Between the two stages of a gear reducer, this shaft takes 1,500 N m from one wheel and passes it to the next at 478 rpm, with peaks of 2,700 N m at starts. Positions are x from midway between its bearings. The driving wheel has a 75 mm bore, fills x 17 to 67.5 and is keyed with a 20 × 12 × 45 key. The driven wheel has 76 teeth of module 4, helix 14.07° right-handed, from x −64 to 14, on an axis 200 mm away, and must turn at 132 rpm. Two taper roller bearings of 70 mm bore and 41 mm width have their inner faces at x ±67.5. Oil is splashed over it all. The yearly need is 400.

The speeds and the 200 mm centres give a left-handed pinion of 21 teeth. It is cut in one piece with the shaft: 20MnCr5, turned, hobbed, carburized and ground on the seats and the tooth flanks, which are hobbed with 0.15 mm to spare on each.

There is no room for collars, so the pinion itself is the shoulder. It fills x −67.5 to 17, with one bearing against one end and the driving wheel against the other. Its tooth roots lie on 76.6 mm, above both the 75.09 mm wheel seat and the 70.02 mm journal, so the hob runs out over them without touching. The seat is 0.09 mm over the wheel's bore, so the shrink fit shares the torque with the key. It ends 1 mm short of the wheel's outer face, which lets the second bearing seat on the wheel and not on the shaft's step.

CAD program (CadQuery, mm):

```python
"""Intermediate shaft. It lies along z: the brief's x is z here, from the same origin."""

import math
import cadquery as cq

STAGE_2 = 200
BEARING_BORE, BEARING_WIDTH = 70, 41  # 33214, 201 kN
CUP_X = 108.5  # the cups' backs
JOURNAL_FIT = 0.02
WHEEL_FIT = 0.09
MODULE_2 = 4
TEETH_2 = (21, 76)
HELIX_2 = math.degrees(math.acos(MODULE_2 * sum(TEETH_2) / (2 * STAGE_2)))
HUB_1 = (17, CUP_X - BEARING_WIDTH)
PINION_TEETH, PINION_HELIX = TEETH_2[0], -HELIX_2
PINION_START, PINION_END = -HUB_1[1], HUB_1[0]
PRESSURE_ANGLE, BACKLASH = 20, 0.11  # each gear's share
SEAT_1 = 75
KEY_WIDTH, KEY_HEIGHT, KEY_LENGTH, KEY_DEPTH = 20, 12, 45, 7.5
KEY_X = (sum(HUB_1) - 1) / 2
CHAMFER = 1
ROOT_R = 1
KEYWAY_R = 0.5
CENTRE_D = 8
KEY_FIT = 0.03

SHAFT_END = CUP_X + 0.5
SEAT_END = HUB_1[1] - 1
PITCH_R = MODULE_2 * PINION_TEETH / math.cos(math.radians(PINION_HELIX)) / 2
TIP_R = PITCH_R + MODULE_2
JOURNAL_R = (BEARING_BORE + JOURNAL_FIT) / 2
SEAT_R = (SEAT_1 + WHEEL_FIT) / 2


def twist(x):
    """Degrees by which the teeth have wound on at x."""
    return math.degrees((x - PINION_START) * math.tan(math.radians(PINION_HELIX)) / PITCH_R)


def polar(r, angle):
    return cq.Vector(r * math.cos(math.radians(angle)), r * math.sin(math.radians(angle)), 0)


def tooth_gap():
    """A gap between the helical pinion's involute teeth. At the pinion's start a tooth stands on +x."""
    r = PITCH_R
    angle = math.atan(math.tan(math.radians(PRESSURE_ANGLE)) / math.cos(math.radians(PINION_HELIX)))
    base, root, tip = r * math.cos(angle), r - 1.25 * MODULE_2, r + MODULE_2 + 0.5
    gap = 180 / PINION_TEETH

    def half_tooth(radius):
        roll = math.acos(min(base / radius, 1))
        return math.degrees(
            math.pi / 2 / PINION_TEETH - BACKLASH / 2 / r + math.tan(angle) - angle - math.tan(roll) + roll
        )

    low = max(base, root + 0.2 * MODULE_2)  # below it the root is rounded
    flank = [(q, gap - half_tooth(q)) for q in (low + (tip - low) * (k / 6) ** 1.5 for k in range(7))]
    left, right = (cq.Edge.makeSpline([polar(q, s * a) for q, a in flank]) for s in (1, -1))
    bottom = cq.Edge.makeSpline(
        [left.startPoint(), cq.Vector(root, 0, 0), right.startPoint()],
        tangents=[left.tangentAt(0) * -1, cq.Vector(0, -1, 0), right.tangentAt(0)],
    )
    top = cq.Edge.makeLine(right.endPoint(), left.endPoint())
    section = cq.Wire.assembleEdges([left, bottom, right, top])

    levels = [PINION_START - 0.5 + (PINION_END - PINION_START + 1) * k / 3 for k in range(4)]
    return cq.Solid.makeLoft(
        [section.moved(cq.Location((0, 0, z), (0, 0, 1), gap + twist(z))) for z in levels]
    )


# Of a 60 degree centre.
centre_depth = CENTRE_D * math.cos(math.radians(30))

# Half the stepped shaft, with a centre in each end
shaft = (
    cq.Workplane("XZ")
    .moveTo(0, -SHAFT_END + centre_depth)
    .lineTo(CENTRE_D / 2, -SHAFT_END)
    .lineTo(JOURNAL_R - CHAMFER, -SHAFT_END)
    .lineTo(JOURNAL_R, -SHAFT_END + CHAMFER)
    .lineTo(JOURNAL_R, PINION_START - ROOT_R)
    .tangentArcPoint((ROOT_R, ROOT_R))
    .lineTo(TIP_R - CHAMFER, PINION_START)
    .lineTo(TIP_R, PINION_START + CHAMFER)
    .lineTo(TIP_R, PINION_END - CHAMFER)
    .lineTo(TIP_R - CHAMFER, PINION_END)
    .lineTo(SEAT_R + ROOT_R, PINION_END)
    .tangentArcPoint((-ROOT_R, ROOT_R))
    .lineTo(SEAT_R, SEAT_END - CHAMFER)
    .lineTo(SEAT_R - CHAMFER, SEAT_END)
    .lineTo(JOURNAL_R + ROOT_R, SEAT_END)
    .tangentArcPoint((-ROOT_R, ROOT_R))
    .lineTo(JOURNAL_R, SHAFT_END - CHAMFER)
    .lineTo(JOURNAL_R - CHAMFER, SHAFT_END)
    .lineTo(CENTRE_D / 2, SHAFT_END)
    .lineTo(0, SHAFT_END - centre_depth)
    .close()
    .revolve(360, (0, 0, 0), (0, 1, 0))
)

# The floor of a keyway on its shaft.
key_seat = cq.Plane(origin=(SEAT_1 / 2 - KEY_DEPTH, 0, KEY_X), xDir=(0, 0, 1), normal=(1, 0, 0))
keyway = (
    cq.Workplane(key_seat)
    .slot2D(KEY_LENGTH, KEY_WIDTH - KEY_FIT)
    .extrude(KEY_HEIGHT)
    .faces("<X")
    .edges()
    .fillet(KEYWAY_R)
)

gap = tooth_gap()
gaps = cq.Workplane("XY").polarArray(0, 0, 360, PINION_TEETH).eachpoint(lambda loc: gap.moved(loc))

result = shaft.cut(keyway).cut(gaps)
```
